A desktop robot hears through two microphones behind the front wall of its plastic body, and we need the dark trim piece that covers them and lets the sound in. It lies in a recess 77.4 × 10.6 mm and 0.3 mm deep with 1.7 mm corners. Measured from the recess's centre, the wall has a 3 mm sound hole 16.3 mm to each side, and round each hole a pocket of 6.4 mm diameter, 0.4 mm deeper than the recess. The piece should look flush, keep pens and fingertips out of the holes, and stand years of indoor handling. We build 5,000 robots a year with one each.

A recess of 0.3 mm leaves room for sheet only. Plastic that thin would dent and wave, so I use aluminium 5052-H32, 0.3 mm thick, blanked and pierced in a progressive die and anodised black. It is held by a film of adhesive.

The strip measures 77 × 10.2 mm, which leaves 0.2 mm all round, with 1.5 mm corners to follow the recess.

Over each microphone there are 19 holes of 0.5 mm in rows of 3, 4, 5, 4 and 3. At 0.5 mm they are wider than the sheet is thick, so the punches survive, and still too small for a pen. The rows are staggered, 1.3 mm apart along the strip and 0.8 mm across, which leaves at least 0.5 mm of metal between holes. Each group stays within a 5.7 mm circle, so all of its holes open into the 6.4 mm pocket and none is blocked by the wall.

The part in build123d (millimetres):

```python
"""Front strip."""

import math
from build123d import *

DRAFT = 1
STRIP_Z, STRIP_BOX, STRIP_R, STRIP_T = 77.2, (77, 10.2), 1.5, 0.3
MIC_X = 16.3
DOT_D = 0.5
DOT_PITCH = (1.3, 0.8)
DOT_ROWS = (3, 4, 5, 4, 3)


def moved(origin, points, turn=0):
    """Points that are given about an origin, and turned about it."""
    c, s = math.cos(math.radians(turn)), math.sin(math.radians(turn))
    return [(origin[0] + c * u - s * v, origin[1] + s * u + c * v) for u, v in points]


def inset_points(points, inset):
    """The corners of an anticlockwise polygon whose sides have moved inward."""
    out = []
    for a, b, c in zip([points[-1], *points], points, [*points[1:], points[0]]):
        n, m = (Vector(p[1] - q[1], q[0] - p[0]).normalized() for p, q in ((a, b), (b, c)))
        shift = (n + m) * (inset / (1 + n.dot(m)))
        out.append((b[0] + shift.X, b[1] + shift.Y))
    return out


def rounded(points, r=0, inset=0):
    with BuildSketch() as outline:
        Polygon(*inset_points(points, inset), align=None)
        if r:
            fillet(outline.vertices(), r)
    return outline.sketch


def corners(centre, box):
    return moved(centre, [(a * box[0] / 2, b * box[1] / 2) for a, b in ((-1, -1), (1, -1), (1, 1), (-1, 1))])


def plate(centre, box, r=0, inset=0):
    return rounded(corners(centre, box), r, inset)


def discs(d, *centres):
    with BuildSketch() as outline:
        with Locations(*(centres or [(0, 0)])):
            Circle(d / 2)
    return outline.sketch


def pad(outline, start, end, draft=DRAFT, on=Plane.XY, mode=Mode.ADD):
    """Extrudes an outline from one level to another; it narrows by the draft on its way."""
    return extrude(on.offset(start) * outline, amount=abs(end - start), dir=on.z_dir * math.copysign(1, end - start), taper=draft, mode=mode)


def pocket(outline, start, end, draft=DRAFT, on=Plane.XY):
    return pad(outline, start, end, draft, on, Mode.SUBTRACT)


def holes(d, centres, start, end, on=Plane.XY):
    return pocket(discs(d, *centres), start, end, 0, on)


MICS = [(MIC_X, STRIP_Z), (-MIC_X, STRIP_Z)]
STRIP_DOTS = [(x + (k - (n - 1) / 2) * DOT_PITCH[0], (row - len(DOT_ROWS) // 2) * DOT_PITCH[1]) for x, _ in MICS for row, n in enumerate(DOT_ROWS) for k in range(n)]

with BuildPart() as strip:
    pad(plate((0, 0), STRIP_BOX, STRIP_R), 0, STRIP_T, 0)
    holes(DOT_D, STRIP_DOTS, 0, STRIP_T)

result = strip.part
```
